Side member of a jaw that pushes a layer of crates square; each jaw has two. Datum: the pushing plate's front face, and the underside of the saddle from which the jaw hangs.

- Plate: 6 mm aluminium, 460 mm wide, from 22 to 332 mm down. The cheek joins its side edge.
- Saddle: 175 mm long, 46 wide, reaching from the plate's face back over the crates; it runs on two guide carriages.
- A 10 mm foam pad covers the plate's lowest 110 mm and is pressed by 1 mm.
- With the jaw closed, the crates' upper edge is 150 mm down and 9 mm before the plate's face. Nothing hard may touch the crates.
- Each cheek takes 317 N at the pad's middle, 277 mm down; the cylinder pulls 45 mm down. Every pick repeats it.
- Low mass; 2,000 a year.

The push at the pad wants to fold the jaw back under its saddle, thousands of times, so I run one 4 mm plate of 6061-T6 from saddle to lower edge, with no joint at the bend. It is laser-cut and welded to both neighbours.

Beside the plate it is a strip 30 mm wide: 6 mm before the plate's face and 18 behind its back, so a weld fits on each side. The front rim stays 3 mm off the crates when the pad is pressed.

At the top it widens into an arm 175 mm long under the saddle. The inner edge slopes down to the strip and runs into it with a radius of 40 mm, which passes 18 mm above the crates' edge.

The narrowest place is 147 mm down. There 317 N × 0.13 m = 41 N m, and with half the plate's width helping, the free back edge sees about 49 MPa. The welds lie nearer the middle and see less.

The model, in CadQuery:

```python
"""Jaw cheek."""

import cadquery as cq

FRAME_TUBE = (60, 60, 3)
ADAPTER = (530, 430, 20)
ADAPTER_SEAT = 3
FRAME_TOP = ADAPTER_SEAT - ADAPTER[2]
FRAME_UNDERSIDE = FRAME_TOP - FRAME_TUBE[1]
RAIL_SEAT = (25, 7)
CARRIAGE = (61.4, 34, 28)
GUIDE_HEIGHT = RAIL_SEAT[1] + CARRIAGE[2]
JAW_TOP = -142
JAW_HEIGHT = 310
CHEEK, CHEEK_RIM, CHEEK_DROP, CHEEK_BACK = 4, 6, 125, 24  # thickness; how far it stands before the plate beside the crates, and from where down; how far it reaches behind the plate's front face
SADDLE = (175, 8, 46)  # length, thickness and width of the pad that joins a cheek to its two carriages
SADDLE_Z = FRAME_UNDERSIDE - GUIDE_HEIGHT - SADDLE[1]
JAW_BOTTOM = JAW_TOP - JAW_HEIGHT


def cheek_outline():
    """x runs outward from the plate's face, y up from the saddle's underside."""
    low, waist = JAW_BOTTOM - SADDLE_Z, (-CHEEK_RIM, -CHEEK_DROP)
    points = [(-SADDLE[0], 0), (-SADDLE[0], -15), waist, (-CHEEK_RIM, low), (CHEEK_BACK, low), (CHEEK_BACK, -20), (CHEEK_RIM, 0)]
    return cq.Workplane("XY").polyline(points).close()


def make_jaw_cheek():
    return (
        cheek_outline()
        .extrude(CHEEK)
        .edges("|Z")
        .edges(cq.selectors.NearestToPointSelector((-CHEEK_RIM, -CHEEK_DROP, CHEEK / 2)))
        .fillet(40)
    )


result = make_jaw_cheek()
```
